A battery and payload of 3.4 kg are strapped onto the smooth roof plate of a small quadcopter. A pad between them must stop the load from sliding and keep it off the screw heads.
- Positions are x, y in mm from the centre of the roof, nose toward +y.
- Screw heads, 5.7 mm across and 1.65 mm high, stand at (±9.6, 33.8) and (±9.6, -33.8).
- The roof's edge lies at x ±15 from y 25 to -24, and at x ±17 from y -30 to -37.
- A window in the roof begins at y -40.5 on the centre line, is 15 mm wide at y -45.5, and narrows to 9 mm at y -69.5. It stays open.
- At full thrust the load presses down with 141 N.
- It must stay on the roof when the battery is changed, and add little mass.
- 2,000 a year.

Grip is the main job, so the pad is rubber. It is die cut from self-adhesive sheet, which keeps it on the roof at each battery change.

The thickness is 2.5 mm, which leaves 0.85 mm between the battery and the 1.65 mm screw heads before the rubber gives. The rear heads sit in 6.5 mm holes. The front edge is cut back in a V, so the front heads stand just outside it.

The outline stays about 0.5 mm inside the roof's edges along the middle. At the tail it splits into two legs, one on each side of the roof's window. Triangular openings save mass and leave a truss of strips about 3 mm wide or more, which still handle as one piece when the backing is peeled off.

CAD program (FreeCAD, mm):

```python
"""Battery pad."""

import math

import FreeCAD as App
import Part
from FreeCAD import Vector

ARM_POST = (9.6, 33.8)
GRIP_T, GRIP_HOLE = 2.5, 6.5  # the pad keeps the battery off the screws' heads
GRIP_EDGE = [(0, 20.5), (13.5, 32.5), (14.5, 24), (14.5, -24), (16.3, -30), (16.3, -37), (14.9, -50), (13, -65), (5.8, -62), (7.9, -45.3), (0, -40)]
GRIP_WINDOWS = [[(11.2, 26), (2.6, 18.3), (11.2, 8.5)], [(1.6, 14.5), (1.6, 5), (10, 5)], [(1.6, 1.8), (10.5, 1.8), (1.6, -11)],
                [(11.2, -5), (3.8, -15.5), (11.2, -23.5)], [(1.6, -18), (8.5, -25.5), (1.6, -32)]]


def rounded(corners, radius):
    """A face through corners (x, y)."""
    points = [Vector(x, y, 0) for x, y in corners]
    arcs = []
    for i, corner in enumerate(points):
        to_last = (points[i - 1] - corner).normalize()
        to_next = (points[(i + 1) % len(points)] - corner).normalize()
        half_angle = to_last.getAngle(to_next) / 2
        setback = radius / math.tan(half_angle)
        middle = (to_last + to_next).normalize() * (radius / math.sin(half_angle) - radius)
        arcs.append((corner + to_last * setback, corner + middle, corner + to_next * setback))
    edges = []
    for i, (start, middle, end) in enumerate(arcs):
        edges.append(Part.Arc(start, middle, end).toShape())
        edges.append(Part.LineSegment(end, arcs[(i + 1) % len(arcs)][0]).toShape())
    return Part.Face(Part.Wire(edges))


def other_side(corners):
    return [(-x, y) for x, y in reversed(corners) if x]


def both_sides(half):
    return [*half, *other_side(half)]


def pair(x, y):
    return [(x, y), (-x, y)]


pad = rounded(both_sides(GRIP_EDGE), 1).extrude(Vector(0, 0, GRIP_T))
cuts = []
for window in GRIP_WINDOWS:
    for corners in (window, other_side(window)):
        cuts.append(rounded(corners, 0.6).extrude(Vector(0, 0, GRIP_T)))
for x, y in pair(ARM_POST[0], -ARM_POST[1]):
    cuts.append(Part.makeCylinder(GRIP_HOLE / 2, GRIP_T, Vector(x, y, 0)))

result = pad.cut(cuts)
Part.show(result)
```
